- Carries a welding torch and a seam scanner on a robot's tool flange.
- Datum: the flange's face and axis. The flange has a 50 H7 pilot 6 mm deep, six M8 threads on an 80 mm circle from 0°, right through its 13 mm (the wrist's fixed bearing ring lies 1.5 mm behind them), and an 8 mm dowel at 90° that stands 8 mm proud.
- Torch mount: a flat foot 88 mm across, with four M5 screws on a 72 mm circle at 30°, 150°, 210° and 330°. It reaches over the flange's screws.
- Scanner bracket: a flat foot beside the torch mount, in the same plane, with two M5 screws at a radius of 54.4 mm, at 38° and 72°.
- Both are bolted from the front; their screws reach 8 mm into the part.
- A 24 mm torch cable runs through the middle.
- Load: 52 N m of twist at peak. All that hangs on the flange counts against a 12 kg payload.
- 200 a year, in heat and spatter.

Three hole patterns have to meet on one disc, and its weight comes off the payload. In aluminium 6061-T6 it weighs about 0.33 kg, where steel would be 1 kg. It is turned, then drilled and tapped in a jig, and painted on its rim alone. Spigot, faces and holes are masked: a coat of 0.05 mm would add 0.1 mm to the spigot, which may have only 0.04 mm of play in the pilot.

The disc is 122 mm across, which leaves 4 mm of metal outside the scanner's threads. It is 12 mm thick. That takes the dowel's 8 mm, gives the M5 screws their 8 mm of thread, and lets M8 × 25 screws use the flange's full 13 mm. Their tips come 0.2 mm out of its back, 1.3 mm short of the bearing ring, so longer screws must not go in.

Those six M8 are countersunk and lie 0.2 mm below the face, because the torch mount sits right over them. A spigot of 49.96 mm, 5 mm long, centres the disc in the pilot without reaching its floor. The dowel's hole is 8.1 mm: it sets the angle and leaves the centring to the spigot. A 36 mm bore gives the cable 6 mm all round.

The part in build123d (millimetres):

```python
"""Torch adapter. The flange's face lies at z = 100, its axis is z, and the torch is toward +z; angles count from +x."""

import math
from typing import NamedTuple
from build123d import *

class Side(NamedTuple):
    """A face square to an axis: the way it looks, its level, and the frame if it is tilted. Points on it are (x, y), (x, z) or (y, z)."""
    way: str
    level: float
    tilt: Location = Location()

    def at(self, u=0, v=0, up=0):
        axis, sign = self.way[1], int(self.way[0] + "1")
        w = self.level + sign * up
        origin = {"X": (w, u, v), "Y": (u, w, v), "Z": (u, v, w)}[axis]
        return self.tilt * Plane(origin, (0, 1, 0) if axis == "X" else (1, 0, 0), [sign * (k == axis) for k in "XYZ"]).location


class Cut(NamedTuple):
    """A machined feature: it starts at `above` over its side and ends at `depth` under it."""
    kind: str
    name: str
    side: Side
    size: object
    depth: float
    at: tuple
    above: float = 0
    cored: float = 0
    lead: float = 0
    pilot: float = 0
    angles: tuple = ()


LEAD = 0.5
PITCH = {3: 0.5, 4: 0.7, 5: 0.8, 6: 1, 8: 1.25, 10: 1.5, 12: 1.75, 16: 2, 18: 1, 20: 1.5, 25: 1.5}
TAP_DRILL = {3: 2.5, 4: 3.3, 5: 4.2, 6: 5, 8: 6.8, 10: 8.5, 12: 10.2, 16: 14, 18: 17, 20: 18.5, 25: 23.5}
CLEAR = {3: 3.4, 4: 4.5, 5: 5.5, 6: 6.6, 8: 9, 10: 11, 12: 13.5, 16: 17.5}
SUNK, SUNK_UNDER = 2.24, 0.2
PLAY = 0.04


def polar(r, angle, centre=(0, 0)):
    return centre[0] + r * math.cos(math.radians(angle)), centre[1] + r * math.sin(math.radians(angle))


def circle_of(count, d, start=0, centre=(0, 0)):
    return tuple(polar(d / 2, start + 360 * k / count, centre) for k in range(count))


def about(centre, du, dv):
    return centre[0] - du / 2, centre[0] + du / 2, centre[1] - dv / 2, centre[1] + dv / 2


def drilled(name, side, d, depth, at, sunk=0):
    return Cut("drill", name, side, d, depth, at, lead=sunk)


def countersink(m):
    return (SUNK * m - CLEAR[m]) / 2 + SUNK_UNDER


def reamed(name, side, d, depth, at, deeper=2):
    """Drilled deeper than it is reamed."""
    return Cut("ream", name, side, d, depth, at, pilot=depth + deeper)


def tapped(name, side, m, depth, at, through=False):
    return Cut("tap", name, side, m, depth + 2 * PITCH[m] * through, at, pilot=depth + 3 * PITCH[m])


FLANGE = 100
SCANNER_CLOCK = -35
FLANGE_PILOT = 50
FLANGE_HOLES = circle_of(6, 80)
FLANGE_DOWEL = (polar(40, 90),)
TOOL_DOWEL = (8, 16)
ADAPTER_D, ADAPTER_FACE, ADAPTER_BORE = 122, 112, 36
MOUNT_SCREWS = tuple(polar(36, a) for a in (30, 150, 210, 330))
SCANNER_FOOT_SCREWS = ((-16, 52), (16, 52))
ACROSS = {"X": Plane.YZ, "Y": Plane.XZ, "Z": Plane.XY}
CUT = Mode.SUBTRACT


def rounded_path(points, close=True):
    """Lines through (u, v) or (u, v, radius), with an arc at each corner that has a radius."""
    spots, edges, turns = [Vector(p[0], p[1]) for p in points], [], []
    for k, (p, b) in enumerate(zip(points, spots)):
        if len(p) < 3 or not p[2]:
            turns.append((b, None, b))
            continue
        back, ahead = (spots[k - 1] - b).normalized(), (spots[(k + 1) % len(spots)] - b).normalized()
        half = math.acos(back.dot(ahead)) / 2
        turns.append((b + back * (p[2] / math.tan(half)), b + (back + ahead).normalized() * (p[2] / math.sin(half) - p[2]), b + ahead * (p[2] / math.tan(half))))
    for k, (start, middle, end) in enumerate(turns):
        if middle is not None:
            edges.append(Edge.make_three_point_arc(start, middle, end))
        if close or k + 1 < len(turns):
            edges.append(Edge.make_line(end, turns[(k + 1) % len(turns)][0]))
    return Wire(edges)


def outline(points):
    face = Face(rounded_path(points))
    return face if face.normal_at().Z > 0 else -face


def rect(box, r=0):
    u0, u1, v0, v1 = box
    return outline(((u0, v0, r), (u1, v0, r), (u1, v1, r), (u0, v1, r)))


def oblong(long, wide, r):
    """A rectangle about the origin with round corners, or with round ends."""
    if 2 * r < wide:
        return rect(about((0, 0), long, wide), r)
    with BuildSketch() as sketch:
        SlotOverall(long, wide)
    return sketch.sketch


def prism(sketch, axis, start, end, mode=Mode.ADD, draft=0, on=Location()):
    """Extrudes a sketch along an axis, from one level to another."""
    normal = Vector(*(k == axis for k in "XYZ"))
    plane = Plane(on * Pos(normal * start) * ACROSS[axis].location)
    way = plane.z_dir * ACROSS[axis].z_dir.dot(normal) * math.copysign(1, end - start)
    faces = [plane.location * face for face in sketch.faces()]
    if draft:
        inset = abs(end - start) * math.tan(math.radians(draft))
        rims = [face.outer_wire() for face in faces]
        return add([Solid.make_loft([rim, Pos(way * abs(end - start)) * rim.offset_2d(-inset)], ruled=True) for rim in rims], mode=mode)
    return extrude(faces, abs(end - start), dir=way, mode=mode)


def turned(profile, axis="Z", at=(0, 0), mode=Mode.ADD, on=Location()):
    """Revolves a profile of (radius, level) or (radius, level, corner radius) about an axis."""
    place = on * Side("+" + axis, 0).at(*at)
    section = profile if isinstance(profile, Face) else outline(profile)
    return revolve((place * Plane.XZ.location) * section, Axis(place.position, place.z_axis.direction), mode=mode)


def stepped(start, outside, inside=(), lead=LEAD):
    """The profile of a turned piece from lists of (diameter, up to level), with a chamfer on each outer corner."""
    def chain(steps):
        levels = [start, *(level for _, level in steps)]
        return [(d / 2, level) for (d, _), a, b in zip(steps, levels, levels[1:]) for level in (a, b)]

    points = chain(outside) + chain(inside or ((0, outside[-1][1]),))[::-1]
    profile = []
    for k, point in enumerate(points):
        here = Vector(*point)
        back, ahead = Vector(*points[k - 1]) - here, Vector(*points[(k + 1) % len(points)]) - here
        size = min(lead, back.length / 3, ahead.length / 3)
        if point[0] and size > 0.15 and ahead.cross(back).Z > 0:
            profile += [(round(p.X, 3), round(p.Y, 3)) for p in (here + back.normalized() * size, here + ahead.normalized() * size)]
        else:
            profile.append(point)
    return tuple(profile)


def cutter(cut):
    """What one cut takes away, with its side on z = 0."""
    top, r = cut.above, cut.size / 2
    if cut.kind == "spigot":
        profile = ((cut.cored / 2, 0), (r, 0), (r, top), (cut.cored / 2, top))
    elif cut.kind == "cone":
        profile = ((0, 0), (r + cut.lead, 0), (r, top), (0, top))
    elif cut.kind in ("tap", "ream"):
        core = TAP_DRILL[cut.size] / 2 if cut.kind == "tap" else r - 0.1
        profile = ((0, top), (r, top), (r, -cut.depth), (core, -cut.depth), (core, -cut.pilot), (0, -cut.pilot - 0.6 * core))
    elif cut.lead:
        profile = ((0, top), (r + cut.lead, top), (r, -cut.lead), (r, -cut.depth), (0, -cut.depth))
    else:
        profile = ((0, top), (r, top), (r, -cut.depth), (0, -cut.depth))
    return Solid.revolve(Plane.XZ.location * outline(profile), 360, Axis.Z)


def machine(cuts):
    """Takes the machined features off the piece that is being built."""
    for cut in cuts:
        if cut.kind == "flat":
            sign = int(cut.side.way[0] + "1")
            prism(rect(cut.size, 8), cut.side.way[1], cut.side.level + sign * cut.above, cut.side.level - sign * cut.depth, CUT, on=cut.side.tilt)
        elif cut.kind == "slot":
            for point, angle in zip(cut.at, cut.angles):
                prism(oblong(*cut.size), "Z", 0, -cut.depth, CUT, on=cut.side.at(*point) * Rot(0, 0, angle))
        else:
            tool = cutter(cut)
            add([cut.side.at(*point) * tool for point in cut.at], mode=CUT)


ADAPTER_PROFILE = stepped(FLANGE - 5, ((FLANGE_PILOT - PLAY, FLANGE), (ADAPTER_D, ADAPTER_FACE)), ((ADAPTER_BORE, ADAPTER_FACE),))
ADAPTER_BRACKET_HOLES = tuple(polar(math.hypot(u, v), math.degrees(math.atan2(v, u)) + SCANNER_CLOCK) for u, v in SCANNER_FOOT_SCREWS)
ADAPTER_CUTS = [
    drilled("flange screws", Side("+Z", ADAPTER_FACE), CLEAR[8], 13, FLANGE_HOLES, countersink(8)),
    reamed("dowel", Side("+Z", ADAPTER_FACE), TOOL_DOWEL[0] + 0.1, 13, FLANGE_DOWEL),
    tapped("mount screws", Side("+Z", ADAPTER_FACE), 5, ADAPTER_FACE - FLANGE, MOUNT_SCREWS, True),
    tapped("bracket screws", Side("+Z", ADAPTER_FACE), 5, ADAPTER_FACE - FLANGE, ADAPTER_BRACKET_HOLES, True)]

with BuildPart() as adapter:
    turned(ADAPTER_PROFILE)
    machine(ADAPTER_CUTS)

result = adapter.part
```
